Two nested levers of a hand-squeezed welding clamp need a permanent pivot. They swing 39° against each other, thousands of times, in dust and rain.

Measured from the outer face of the far ear, the pivot passes through:
- ears at 0 to 1.5, 1.75 to 3.25 and 33.25 to 34.75 mm, with 6.2 mm holes;
- the near ear at 35 to 36.5 mm, with a 5.2 mm hole;
- a loose spring coil with a 15 mm bore, between the two middle ears.

Further requirements:
- The levers must stay free to turn after fitting, and nothing may work loose.
- Side load up to 300 N, shared by the two ends.
- It may stand out 4 mm at most on each side.
- It is fitted from the far side, at the bench. 50,000 a year.

A nut could shake loose or be done up too tight, so this is a shoulder rivet, cold headed from C10C steel and zinc plated. The 6 mm shank runs 35 mm from under the head to a shoulder, just at the inner face of the near ear. Only that ear is gripped, between the shoulder and the rolled end. The setting force goes into the shoulder, and the other three ears stay free.

The tail is 5 mm across with a 3.6 mm bore, so its 0.7 mm wall rolls outward easily, to 8.2 mm. The head is 11 mm across, 1.8 times the shank, which heading can upset. Head and rolled end stand out 2 and 1 mm.

Strength is ample: half of 300 N over about 17 mm² at the shoulder is 9 MPa.

CAD program (FreeCAD, mm):

```python
"""Rivet. The rivet as set; with a tail, as headed, its tube standing that far out of the near ear."""

import math

import FreeCAD as App
import Part
from FreeCAD import Vector

SHEET = 1.5
OUTER_W = 36.5  # leaves the wound-up coil 1.2 of room between the inner ears
RIVET_D = 6
TAIL_D = 5
HEAD_D, HEAD_H, HEAD_RIM = 11, 2, 0.6
ROLL_D, ROLL_H, BORE_D, BORE_DEEP, BORE_CONE = 8.2, 1, 3.6, 1, 1
tail = None

shoulder, floor, crest = OUTER_W - SHEET, OUTER_W - BORE_DEEP, OUTER_W + ROLL_H

# domed head, square to the axis at its crown
dome_h = HEAD_H - HEAD_RIM
dome_r = ((HEAD_D / 2) ** 2 + dome_h**2) / (2 * dome_h)
half = math.asin(HEAD_D / 2 / dome_r) / 2
dome_mid = Vector(dome_r * math.sin(half), 0, -HEAD_H + dome_r * (1 - math.cos(half)))

if tail:
    end = [(TAIL_D / 2, OUTER_W + tail), (BORE_D / 2, OUTER_W + tail)]
else:
    end = [
        (TAIL_D / 2, OUTER_W),
        (ROLL_D / 2, OUTER_W),
        (ROLL_D / 2, crest),
        (ROLL_D / 2 - ROLL_H, crest),
        (BORE_D / 2, OUTER_W),
    ]

outline = [
    (HEAD_D / 2, -HEAD_RIM),
    (HEAD_D / 2, 0),
    (RIVET_D / 2, 0),
    (RIVET_D / 2, shoulder),
    (TAIL_D / 2, shoulder),
    *end,
    (BORE_D / 2, floor),
    (0, floor - BORE_CONE),
    (0, -HEAD_H),
]
points = [Vector(r, 0, z) for r, z in outline]
dome = Part.Arc(points[-1], dome_mid, points[0]).toShape()
profile = Part.Wire([dome] + Part.makePolygon(points).Edges)
rivet = Part.Face(profile).revolve(Vector(0, 0, 0), Vector(0, 0, 1), 360)

if not tail:
    rims = [e for e in rivet.Edges if e.BoundBox.ZMin > crest - 0.01]
    rivet = rivet.makeFillet((TAIL_D - BORE_D) / 2, rims)

result = rivet
Part.show(result)
```
